- Backbone of a dispensing head; it carries an upright slide with 100 mm travel.
- Datum: x down from mid-travel, y across, z forward from the motor's flange.
- Carrier behind, face at z = -13: M5 screws at x = -54, 56, y = ±44; 4 mm pins at x = 67, y = ±44, 6 long.
- Rail 15 wide, 240 long, M4 every 60; its blocks are 34 wide. Slide plate passes at z = 35.
- Size 23 motor, 56.4 square, at x = -120; pulley flanges 22 across. Lower pulley at x = 93 moves 6 up, 3 down; its carrier has a 23.9 pilot and M4 screws 23 above, ±23.5.
- Bracket for the motor shaft's end: M4, 25 above the shaft, ±5.5. Home sensor at x = -73: M3, ±9.5 about the belt; its socket, 9.6 x 5.6, 8 below.
- Two springs, 11 across, one before the other beside the belt, on an M4 post at x = -134.
- End plates at x = -156 and 124: M4 at y = ±44, z = -5 and 28.
- Load: 79 N, 83 in front of the rail's seat.
- 300 a year.

Rail, belt and springs lie side by side, so I set the width from them. With the rail at y = -20 its blocks fill -37 to -3. The pulleys at y = 9 fill -2 to 20, and the springs at y = 31 fill 25.5 to 36.5. Legs with 76 mm between them clear all of this by 1 mm or more, and the motor by 0.8 mm.

The legs are 12 mm thick, so the M5 screws from behind and the M4 screws at the ends thread straight into them. The web is 7 mm. The section fills about 36 % of its 100 x 47 mm outline, so I extrude it in 6063-T6 instead of milling away the rest.

One rail edge lies against a shoulder 2 mm high. It keeps the rail straight and is cut from the front, in the same set-up as the pulleys' openings. The motor's pilot seat is cut from behind. The rail's screws carry the load's 6.6 N m. The lower pulley gets a slot 24 mm wide for its travel. One rear pin has a round seat, the other a slot.

The part in CadQuery (millimetres):

```python
"""Z housing."""

import math
import cadquery as cq

SIDES = (1, -1)
PITCH = {3: 0.5, 4: 0.7, 5: 0.8, 6: 1, 8: 1.25, 12: 1.5}  # M12 x 1.5 is a fine thread
DRILL_POINT = 140  # degrees
DOWEL_D, DOWEL_L, DOWEL_PLAY = 4, 12, 0.5  # ISO 2338 m6 in H7 holes, half in each piece; the far hole is so much deeper
DOWEL_IN = DOWEL_L / 2
DOWEL_SLOT, DOWEL_SLOT_PLAY = 1, 0.02  # a second dowel's room in its slot: along, and across (4 F8)
GROOVE_W, GROOVE_DEEP = 1.2, 0.5  # the lines along the extrusions
COLUMN_TOP = 579
AXIS_W, PORT_Y = 100, 44
WEB_T = 7
LEG_H = 13
LEG_W = 12
WALL_TOP = 34
PORT_Z = (-50, -20, -5, 28)  # rows of screws in the end plates; this part takes the last two
RIB_H = 2
RAIL_W = 15
RAIL_PITCH = 60
MOTOR_SQUARE = 47.14
MOTOR_PILOT = 38.1
PULLEY_WAY = 24
BRACKET_SCREW = (-25, 5.5)
TOOTH = 3
TEETH = 20
Z_BELT_TEETH = 162
BELT_SLACK, BELT_TAKE_UP = 6, 3  # a tensioner's way toward the motor, where the belt passes over a flange unstretched, and away from it
SENSOR_PAST, SENSOR_EAR = 23, 9.5  # the home sensor's distance past the travel's end, and its screws' to each side of the belt
SENSOR_LEAD, SENSOR_WAY = 8, 11.5  # its socket hangs through the web, and comes out to the front with its plug
BEAM_Z = COLUMN_TOP - AXIS_W / 2
HEAD_SCREW = (44, 55)
HEAD_DOWEL_Y = 66
HEAD_TOP = 694
HEAD_PLATE_T = 8
HEAD_LOW = 398
Z_MID = 530
Z_TRAVEL = 100
Z_START, Z_END = Z_MID - HEAD_TOP + HEAD_PLATE_T, Z_MID - HEAD_LOW - HEAD_PLATE_T
Z_DRIVE_Y = 9
Z_MOTOR_X = -120
Z_RAIL_Y = -20
Z_RAIL_L = 240
Z_IDLER_X = Z_MOTOR_X + (Z_BELT_TEETH - TEETH) * TOOTH / 2
Z_LINE = 21
CARRIER_LOCK = (-23, 23.5)
POST_Y = 31
POST_TOP_X = -134


def stepped_drill(d, depth, core, drilled):
    """A cutter along +z: a bore, with a narrower run-out and the drill's point behind it."""
    point = core / 2 / math.tan(math.radians(DRILL_POINT / 2))
    return (
        cq.Workplane("XZ")
        .polyline([
            (0, 0), (d / 2, 0), (d / 2, depth),
            (core / 2, depth), (core / 2, drilled), (0, drilled + point),
        ])
        .close()
        .revolve(360, (0, 0), (0, 1))
        .val()
    )


def tap(plane, points, thread, depth):
    """A blind thread, with the tap drill's run-out and point behind it."""
    cutter = stepped_drill(thread, depth, thread - PITCH[thread], depth + math.ceil(2 * PITCH[thread]))
    return cq.Workplane(plane).pushPoints(points).eachpoint(lambda loc: cutter.moved(loc), True)


def ream(plane, points, d, depth):
    """A blind seat for a dowel, with the drill's run-out and point behind it."""
    cutter = stepped_drill(d, depth, d - 0.2, depth + 0.6)
    return cq.Workplane(plane).pushPoints(points).eachpoint(lambda loc: cutter.moved(loc), True)


def pair(x, y, about=0):
    """Two points, y to each side of about."""
    return [(x, about + s * y) for s in SIDES]


def square(x, y, dx, dy=None):
    """Four points about x, y."""
    return [(x + i * dx / 2, y + j * (dy or dx) / 2) for i in SIDES for j in SIDES]


def rail_holes(length):
    count = int((length - 12) // RAIL_PITCH) + 1
    return [(k - (count - 1) / 2) * RAIL_PITCH for k in range(count)]


HEAD_SCREWS = square(0, 0, 2 * HEAD_SCREW[0], 2 * HEAD_SCREW[1])
CARRIER_SCREWS = pair(Z_IDLER_X + CARRIER_LOCK[0], CARRIER_LOCK[1], Z_DRIVE_Y)
HOUSING_DOWELS = pair(Z_MID - BEAM_Z + HEAD_DOWEL_Y, HEAD_SCREW[0])

half, shoulder = AXIS_W / 2, Z_RAIL_Y - RAIL_W / 2
inner = half - LEG_W
length = Z_END - Z_START

# the extrusion, with the rail's shoulder and the fine groove along both sides
housing = (
    cq.Workplane("YZ", origin=(Z_START, 0, 0))
    .polyline([
        (-half, -LEG_H), (-inner, -LEG_H), (-inner, 0),
        (inner, 0), (inner, -LEG_H), (half, -LEG_H),
        (half, WALL_TOP), (inner, WALL_TOP), (inner, WEB_T),
        (shoulder, WEB_T), (shoulder, WEB_T + RIB_H), (-inner, WEB_T + RIB_H),
        (-inner, WALL_TOP), (-half, WALL_TOP),
    ])
    .close()
    .extrude(length)
    .edges("|X and (<Y or >Y)")
    .fillet(1.5)
    .pushPoints([(s * half, Z_LINE) for s in SIDES])
    .rect(2 * GROOVE_DEEP, GROOVE_W)
    .cutBlind(length)
)

# holes in the web for rail, post, idler carrier, motor, bearing bracket and home sensor
sensor = -Z_TRAVEL / 2 - SENSOR_PAST
screws = (
    [(x, Z_RAIL_Y) for x in rail_holes(Z_RAIL_L)]
    + [(POST_TOP_X, POST_Y), *CARRIER_SCREWS]
    + square(Z_MOTOR_X, Z_DRIVE_Y, MOTOR_SQUARE)
    + pair(Z_MOTOR_X + BRACKET_SCREW[0], BRACKET_SCREW[1], Z_DRIVE_Y)
)
housing = (
    housing.copyWorkplane(cq.Workplane("XY"))
    .pushPoints(screws).circle(4 / 2).cutBlind(WEB_T)
    .pushPoints([(Z_MOTOR_X, Z_DRIVE_Y)]).circle((MOTOR_PILOT + 0.1) / 2).cutBlind(2)
    .pushPoints([(Z_MOTOR_X, Z_DRIVE_Y)]).circle(PULLEY_WAY / 2).cutBlind(WEB_T)
    .pushPoints(pair(sensor, SENSOR_EAR, Z_DRIVE_Y)).circle(3 / 2).cutBlind(WEB_T)
    .pushPoints([(sensor + SENSOR_LEAD, Z_DRIVE_Y)]).circle(SENSOR_WAY / 2).cutBlind(WEB_T)
    # the slot lets the tensioner slide; it is longer toward the motor
    .pushPoints([(Z_IDLER_X - (BELT_SLACK - BELT_TAKE_UP) / 2, Z_DRIVE_Y)])
    .slot2D(BELT_SLACK + BELT_TAKE_UP + PULLEY_WAY, PULLEY_WAY)
    .cutBlind(WEB_T)
)

# the feet: the first dowel's seat is reamed and locates; the second is a slot that points at it, and only clocks
feet = cq.Plane(origin=(0, 0, -LEG_H), xDir=(1, 0, 0), normal=(0, 0, 1))
dowel_slot = (
    cq.Workplane(feet)
    .pushPoints(HOUSING_DOWELS[1:])
    .slot2D(DOWEL_SLOT + DOWEL_D + DOWEL_SLOT_PLAY, DOWEL_D + DOWEL_SLOT_PLAY, 90)
    .extrude(DOWEL_IN + DOWEL_PLAY)
)
housing = (
    housing
    .cut(tap(feet, [(Z_MID - BEAM_Z + y, x) for x, y in HEAD_SCREWS], 5, 14))
    .cut(ream(feet, HOUSING_DOWELS[:1], DOWEL_D, DOWEL_IN + DOWEL_PLAY))
    .cut(dowel_slot)
)

# screws of the end plates
for x, way in ((Z_START, 1), (Z_END, -1)):
    end = cq.Plane(origin=(x, 0, 0), xDir=(0, way, 0), normal=(way, 0, 0))
    housing = housing.cut(tap(end, [(s * PORT_Y, z) for s in SIDES for z in PORT_Z[2:]], 4, 11))

result = housing
```
